A robot's drive wheel hangs in a carrier that slides up and down on two upright posts. This is one post; 2,000 a year are needed. Heights are from its foot, in mm.

- The foot stands on a 3 mm bracket, held by an M6 × 16 screw from below.
- The top meets the underside of a 4 mm plate at 168. The plate has a 9 H7 hole there and takes an M6 × 12 flanged screw from above. This joint sets the spacing of the two posts.
- The carrier runs on plain plastic bushes, bore 12. At rest their end faces are at 26 and 74; it travels 18 down and 12 up.
- Rubber rings, 11.7 bore, 18 across and 8 high, stretched over the post by hand, end the travel both ways and must be backed.
- A coil spring, 20.6 inside, surrounds the post from 73 to 168.
- Worst bending moment from the carrier: 9.5 N·m.
- Damp air with traces of disinfectant.

The post is a bearing surface, a stop and a spacer in one, all round one axis, so it is turned. 303 stainless machines well and needs no coating that would wear under the bushes; it is passivated.

- The running part is 11.92 mm, which leaves 0.08 mm of play in the bushes. 9.5 N·m on it gives 9,500 / 166 mm³ = 57 MPa.
- The upper bush ends at 74 mm. Adding 12 mm of travel and the 8 mm ring puts a shoulder at 94 mm, which backs the ring.
- Above the shoulder the post is 18 mm thick, as wide as the ring. The spring still has 1.3 mm of room all round.
- A pilot of 8.98 mm, 3 mm long, enters the reamed hole and ends 1 mm below the plate's top, so the screw clamps the shoulder and not the pilot.

Both ends are tapped M6, 16 mm deep.

The model, in build123d:

```python
"""Guide post."""

import math
from build123d import *

WALL = 3
SHELL_TOP = 208
TOP_T = 4
DROOP, BUMP = 18, 12  # the foot and the crest of an 8 degree slope each take 10.7
TRAY_Z = 30
TRAY_T = 3
GUIDE_D = 12
GUIDE_TOP_D = 18
BUFFER_H = 8
GUIDE_PLAY, GUIDE_PILOT = 0.08, (9, 3)
CARRIER_H = 46
BUSH_T = 1
THREAD_DEPTH = 16
TRAY_TOP = TRAY_Z + TRAY_T
TOP_Z = SHELL_TOP - WALL - TOP_T
CARRIER_Z = TRAY_TOP + BUFFER_H + DROOP + BUSH_T
SPRING_Z = CARRIER_Z + CARRIER_H


def tan(degrees):
    return math.tan(math.radians(degrees))


def turned(*points):
    """A solid of revolution about Z from the corners (radius, z) of its section."""
    with BuildPart() as body:
        with BuildSketch(Plane.XZ):
            with BuildLine():
                Polyline(*points, close=True)
            make_face()
        revolve(axis=Axis.Z)
    return body.part


def guide_profile():
    """The carrier runs on the lower part; the shoulder carries the upper buffer, the spring stands round the upper part, and the pilot sets the posts' spacing."""
    shoulder, top = SPRING_Z + BUSH_T + BUMP + BUFFER_H - TRAY_TOP, TOP_Z - TRAY_TOP
    r, big, pilot, end = (GUIDE_D - GUIDE_PLAY) / 2, GUIDE_TOP_D / 2, GUIDE_PILOT[0] / 2 - 0.01, top + GUIDE_PILOT[1]
    return [(r - 0.8, 0), (r, 0.8), (r, shoulder), (big - 0.5, shoulder), (big, shoulder + 0.5), (big, top - 0.5), (big - 0.5, top), (pilot, top), (pilot, end - 0.4), (pilot - 0.4, end)]


def tap_drill(d):
    return {3: 2.5, 4: 3.3, 5: 4.2, 6: 5, 8: 6.8}[d]


profile = guide_profile()
thread = 6
ends = (1, -1)

top, r, deep = profile[-1][1], tap_drill(thread) / 2, THREAD_DEPTH + 4
hole = [(thread / 2, 0), (thread / 2, THREAD_DEPTH), (r, THREAD_DEPTH), (r, deep), (0, deep + r / tan(59))]
foot = hole[::-1] if 1 in ends else [(0, 0)]
head = [(x, top - z) for x, z in hole] if -1 in ends else [(0, top)]

result = turned(*foot, *profile, *head)
```
